This gear sits on an upright motor's shaft and turns a robot's vertical axis through a wheel of 98 teeth, module 2.5, on fixed centres 150 mm apart. Measured down from the motor's flange, the 24 mm shaft has a shoulder at 14 mm and ends at 40 mm with an M8 thread, its 8 mm key stands 3 mm proud, and the wheel's teeth lie from 29 to 47 mm. The gear goes in with the motor through a well 64 mm wide and 50 mm deep, which must also hold its M8 button-head screw, with a head 4.4 mm high, and a washer 30 mm wide and 2 mm thick; it runs in oil at up to 5,000 rpm with a peak of 31 N m in both directions, and 1,500 are needed a year.

The centre distance settles the teeth: 2 × 150 / 2.5 − 98 = 22. The tips measure 60 mm and pass the 64 mm well. The teeth are 20 mm wide, 1 mm more than the wheel's at each side.

A 40 mm hub carries the gear up to the shaft's shoulder, 34 mm in all. The lower end has a recess 33 mm wide and 7.5 mm deep, in which washer and screw head disappear, so nothing hangs below the well. Its floor lies 0.5 mm beyond the shaft's end, and the washer therefore clamps the gear, not the shaft.

At the peak the teeth pass 31 / 0.0275 = 1.1 kN. The gear is hobbed from 16MnCr5 and case-hardened, then ground in the bore and on the flanks. The centres are fixed, so 0.05 mm is taken off its teeth for heat and bore scatter.

The model, in CadQuery:

```python
"""Swing pinion. Z points up the motor's shaft from the gear's lower end, which lies 48 mm below the motor's flange.

DECK and CENTRE_WHEEL_Z are the heights of that flange and of the wheel's lower face above the robot's base.
"""

import math
import cadquery as cq


def polar(radius, angle):
    return radius * math.cos(math.radians(angle)), radius * math.sin(math.radians(angle))


LEAD_IN = 0.6
PLAY = 0.04
MOTOR_SHAFT, MOTOR_REACH = 24, 40
MOTOR_KEY = (8, 3, 24)
BACKLASH = 0.05
PRESSURE_ANGLE = 20
MODULE, TEETH, WIDTH = 2.5, 22, 20
BORE, HUB, HUB_LENGTH = 24, 40, 14
DECK = 260
CENTRE_WHEEL_Z = 213

TIP_RADIUS = MODULE * (TEETH + 2) / 2
BASE_RADIUS = MODULE * TEETH / 2 * math.cos(math.radians(PRESSURE_ANGLE))


def involute(angle):
    return math.tan(angle) - angle


def half_gap(radius):
    """Half the angle between a gap's involutes, at a radius."""
    width = MODULE * math.pi / 2 + BACKLASH
    return math.degrees(
        width / (MODULE * TEETH)
        - involute(math.radians(PRESSURE_ANGLE))
        + involute(math.acos(BASE_RADIUS / radius))
    )


SWING_PINION_Z, SWING_PINION_LENGTH = CENTRE_WHEEL_Z - 1, WIDTH + HUB_LENGTH
SWING_PINION_SEAT = DECK - MOTOR_REACH - SWING_PINION_Z - 0.5
MOTOR_KEYWAY = MOTOR_SHAFT / 2 + MOTOR_KEY[1] + 0.3

# The turned blank, its square outer corners chamfered
hub, recess, bore = HUB / 2, 33 / 2, (BORE + PLAY / 2) / 2
blank = (
    cq.Workplane("XZ")
    .polyline([
        (recess + LEAD_IN, 0),
        (TIP_RADIUS - LEAD_IN, 0),
        (TIP_RADIUS, LEAD_IN),
        (TIP_RADIUS, WIDTH - LEAD_IN),
        (TIP_RADIUS - LEAD_IN, WIDTH),
        (hub, WIDTH),
        (hub, SWING_PINION_LENGTH - LEAD_IN),
        (hub - LEAD_IN, SWING_PINION_LENGTH),
        (bore + LEAD_IN, SWING_PINION_LENGTH),
        (bore, SWING_PINION_LENGTH - LEAD_IN),
        (bore, SWING_PINION_SEAT + LEAD_IN),
        (bore + LEAD_IN, SWING_PINION_SEAT),
        (recess, SWING_PINION_SEAT),
        (recess, LEAD_IN),
    ])
    .close()
    .revolve(360, (0, 0), (0, 1))
)

keyway = cq.Workplane("XY").box(MOTOR_KEYWAY, MOTOR_KEY[0], SWING_PINION_LENGTH, centered=(False, True, False))

# One gap between involute teeth, repeated round the gear
root, foot, tip = TIP_RADIUS - 2.25 * MODULE, BASE_RADIUS, TIP_RADIUS + 0.05
middle = 0.6 * foot + 0.4 * tip
gap = (
    cq.Workplane("XY")
    .moveTo(*polar(root, -half_gap(foot)))
    .lineTo(*polar(foot, -half_gap(foot)))
    .threePointArc(polar(middle, -half_gap(middle)), polar(tip, -half_gap(tip)))
    .threePointArc((tip + 1, 0), polar(tip, half_gap(tip)))
    .threePointArc(polar(middle, half_gap(middle)), polar(foot, half_gap(foot)))
    .lineTo(*polar(root, half_gap(foot)))
    .close()
    .extrude(WIDTH)
    .val()
)
gaps = (
    cq.Workplane("XY")
    .polarArray(0, 180 / TEETH, 360, TEETH)
    .eachpoint(lambda place: gap.moved(place))
)

result = blank.cut(keyway).cut(gaps)
```
